- Needed: 400 a year. A fixed axle for a belt's idler pulley, which also slides to set the tension.
- Datum: middle of its length.
- It carries a stack centred on the datum: a 4 mm sleeve, an 8 mm bore bearing 5 mm wide on each side, then a 1 mm spacer each side. The stack must stay together when handled, within housing walls 18.6 mm apart.
- Beyond those walls the ends slide in a slot 39 mm long overall and 6.6 mm high. The axle must not turn in it.
- Two M4 screws, 12.5 mm either side of the datum, pull it along the slot, square to its length.
- Belt load up to 470 N, shared by both bearings. Indoors.

Each screw carries 235 N at 12.5 mm from the middle, and the bearings push back at 4.5 mm. Bending in the full 8 mm section is 1.9 N m, or 38 MPa. I use C45, turned, centreless ground to 7.98 mm so the bearings slide on, and blackened.

The axle is 33 mm long and fits the slot with room at both ends. Retaining clips in two grooves, 6 mm at the root, hold the stack with 0.15 mm of play a side. A groove is the weakest section: 235 x 4.35 = 1.0 N m there makes 48 MPa, still low for this steel.

Flats 6.5 mm apart run from the grooves to the ends. They stop the axle turning in the 6.6 mm slot, so the M4 cross threads keep facing their screws. The thread mouths are countersunk to 5.5 mm on both sides, which helps the screws find them inside the closed housing.

CAD program (CadQuery, mm):

```python
"""Idler axle."""

import cadquery as cq

SHAFT_D = 8
SHAFT_SLIP = 0.02
AXLE_FLATS = 6.5
AXLE_COUNTERSINK = 5.5
IDLER_BEARING_W = 5  # 688
IDLER_RIB_W = 4
AXLE_L, AXLE_CHAMFER, TENSION_SPAN = 33, 0.8, 25
SPACER_T = 1
CLIP_GROOVE_D = 6
CLIP_GROOVE_W = 0.75
CLIP_PLAY = 0.15
CLIP_AT = IDLER_RIB_W / 2 + IDLER_BEARING_W + SPACER_T + CLIP_PLAY

TENSION_SCREWS = [-TENSION_SPAN / 2, TENSION_SPAN / 2]


axle = (
    cq.Workplane("XY")
    .circle((SHAFT_D - SHAFT_SLIP) / 2)
    .extrude(AXLE_L / 2, both=True)
    .faces("|Z")
    .edges()
    .chamfer(AXLE_CHAMFER)
)

for z in (CLIP_AT, -CLIP_AT - CLIP_GROOVE_W):
    groove = (
        cq.Workplane("XY", origin=(0, 0, z))
        .circle(SHAFT_D)
        .circle(CLIP_GROOVE_D / 2)
        .extrude(CLIP_GROOVE_W)
    )
    axle = axle.cut(groove)

flats = (  # the flats run out into the grooves
    cq.Workplane("XZ")
    .rarray(AXLE_FLATS + SHAFT_D, AXLE_L, 2, 2)
    .box(SHAFT_D, AXLE_L - 2 * CLIP_AT - CLIP_GROOVE_W, SHAFT_D)
)
axle = axle.cut(flats)

for way in (-1, 1):
    side = cq.Plane(origin=(0, way * SHAFT_D / 2, 0), xDir=(0, 0, 1), normal=(0, way, 0))
    axle = (
        axle.copyWorkplane(cq.Workplane(side))
        .pushPoints([(z, 0) for z in TENSION_SCREWS])
        .cskHole(4, AXLE_COUNTERSINK, 90, depth=SHAFT_D)
    )

result = axle
```
